- Upper guide level of a hydraulic lift in a vehicle's welded frame. It holds four bush housings in which the lift's posts slide.
- Datum: the lift cylinder's axis; x across, y along.
- Posts at x ±130, y +60 and -360.
- Each housing hangs below the plate. Its flange is 126 mm across with three screw holes on a 104 circle; its 76 mm body rises 16 mm above the seat. It must shift 1.75 mm any way to find its post. Its grease nipple, opposite one of the screw holes, faces the other pair of posts, where it is reached through windows in the webs.
- The cylinder, with a 130 mm foot, is put in from above.
- Two cable trunks, up to 17 mm thick, pass at x ±70, y -452.
- Frame beams face the plate at y -490 and +190. Two upright webs stand below, inner faces at x ±200.
- Load: a tilting moment of about 2.5 kN m, resisted between this level and one 272 mm lower.
- Seats parallel to the lower level's after welding.
- 3 a year.

The moment gives 2.5 / 0.272 = 9.2 kN sideways, about 2.3 kN at each post. The plate carries this in its own plane, so strength is easy. What sets its thickness is thread depth and a flat seat.

I cut it from 20 mm S355, 440 x 680, to fill the space between the beams and overlap the webs. Each post gets an 82 hole: 3 mm round the housing's body, more than its 1.75 of float. Three M10 threads surround it.

Welding will pull the plate out of true. So a spot face 130 across and 1 deep is cut under each post afterwards, in one set-up with the lower level. That leaves 19 mm of thread, and the face stops 5 mm short of the webs.

A 140 hole lets the cylinder's foot through, and two of 50 pass the trunks. A window of 240 x 160 lies between the post pairs.

CAD program (build123d, mm):

```python
"""Lift top plate. Its underside is at z = 0, and the lift cylinder's axis stands at y = -110."""

import math
from build123d import *

BEAM = (100, 4)
CROSS_Y = (-950, -650, 130, 650, 950)
PLATE_T = 20
LIFT_X = 130
LIFT_Y = (-470, -50)
LIFT_POSTS = [(s * LIFT_X, y) for y in LIFT_Y for s in (-1, 1)]
CASE_X = 200
JACK_Y = -110
JACK_HOLE = 140
HOUSING_PCD = 104
HOUSING_HOLE = 82
HOUSING_SEAT = (130, 1)  # spot faces under the lift plates, cut after welding so that all eight are parallel
TRUNKS_AT = ((70, -562), (-70, -562))
TRUNK_HOLE = 50
UP = (0, 0, 1)
RIGHT = (1, 0, 0)
FAR = (0, 1, 0)
STANDING = (Align.CENTER, Align.CENTER, Align.MIN)
CUT = Mode.SUBTRACT


def facing(at, way=UP, across=None):
    """A place at a point, with its z along way."""
    across = across or (FAR if abs(Vector(way).normalized().X) > 0.999 else RIGHT if abs(Vector(way).X) < 1e-9 else Vector(UP).cross(Vector(way)))
    return Plane(origin=at, x_dir=across, z_dir=way).location


def polar(radius, angle):
    return radius * math.cos(math.radians(angle)), radius * math.sin(math.radians(angle))


def circle_of(pcd, count, start=0):
    return [polar(pcd / 2, start + 360 * k / count) for k in range(count)]


def rod(d, length, at=(0, 0, 0), way=UP, mode=Mode.ADD):
    with Locations(facing(at, way)):
        Cylinder(d / 2, length, align=STANDING, mode=mode)


def holes(d, points):
    with Locations(*points):
        Circle(d / 2, mode=CUT)


HOUSING_TURNS = [-90 if y == LIFT_Y[0] else 90 for _, y in LIFT_POSTS]  # each housing's nipple points along y at the other pair of posts, within reach of the webs' windows
HOUSING_THREADS = [(x + u, y + v) for (x, y), angle in zip(LIFT_POSTS, HOUSING_TURNS) for u, v in circle_of(HOUSING_PCD, 3, angle)]

near, far = CROSS_Y[1] + BEAM[0] / 2, CROSS_Y[2] - BEAM[0] / 2
with BuildPart() as plate:
    with BuildSketch():
        with Locations((0, (near + far) / 2)):
            Rectangle(2 * CASE_X + 40, far - near)
        holes(HOUSING_HOLE, LIFT_POSTS)
        holes(10, HOUSING_THREADS)
        holes(JACK_HOLE, [(0, JACK_Y)])
        holes(TRUNK_HOLE, TRUNKS_AT)
        with Locations((0, -320)):
            RectangleRounded(240, 160, 40, mode=CUT)
    extrude(amount=PLATE_T)
    for x, y in LIFT_POSTS:
        rod(*HOUSING_SEAT, (x, y, 0), UP, CUT)

result = plate.part
```
